The governor rotor of a small motor is heavy on one side. This part cancels that: it must supply about 12.5 g mm about the shaft's axis. On the balancing machine the fitter then removes a little of it, and of a second weight 85° round the disc, until the whole rotor is within 0.5 g mm.

It stands on the flat rear face of an insulating disc 32 mm across. A single M1.6 screw comes through the disc 12 mm from the shaft's axis and projects 2.4 mm. The nearest other piece begins 3.5 mm from that screw's axis, and the tallest neighbour stands 7.2 mm off the disc; stay below it.

The rotor turns at 6,000 rpm. Three hundred a year are needed.

At 12 mm radius, 12.5 g mm calls for 1.04 g. The space is small, so I want a dense metal that drills easily on the balancer: brass C360, turned from bar and nickel plated.

A plain cylinder is right because it has no angle to set on its single screw. It is 5.2 mm across and 6.2 mm high. Less its hole and chamfer that is 123 mm³, or 1.04 g at 8.5 g/cm³. Its side clears the nearest piece by 0.9 mm and its top stays 1 mm below the tallest.

The thread is M1.6 and 3 mm deep, so the screw's 2.4 mm pulls the weight down before it bottoms. The hole is blind, which leaves the outer end solid for the balancer's drill. The weight pulls outward with 0.00104 × 0.012 × 628² = 4.9 N, little for the screw. A 0.5 mm chamfer breaks the outer edge.

CAD program (FreeCAD, mm):

```python
"""Trim weight."""

import FreeCAD as App
import Part
from FreeCAD import Vector

PITCH = {1.6: 0.35, 2: 0.4, 2.5: 0.45, 3: 0.5}  # ISO 261 coarse
SMALL = 1.6
WEIGHT_THREAD = 3
TRIM_WEIGHT_D = 5.2
TRIM_WEIGHT_H = 6.2


def blind_thread(size, depth):
    """A tapped hole, and the tap drill's run beyond it."""
    hole = Part.makeCylinder(size / 2, depth)
    drill = Part.makeCylinder((size - PITCH[size]) / 2, depth + 2 * PITCH[size])
    return hole.fuse(drill).removeSplitter()


weight = Part.makeCylinder(TRIM_WEIGHT_D / 2, TRIM_WEIGHT_H)
top_edges = [e for e in weight.Edges if e.BoundBox.ZMin > TRIM_WEIGHT_H - 0.01]
weight = weight.makeChamfer(0.5, top_edges)
weight = weight.cut(blind_thread(SMALL, WEIGHT_THREAD))

result = weight
Part.show(result)
```
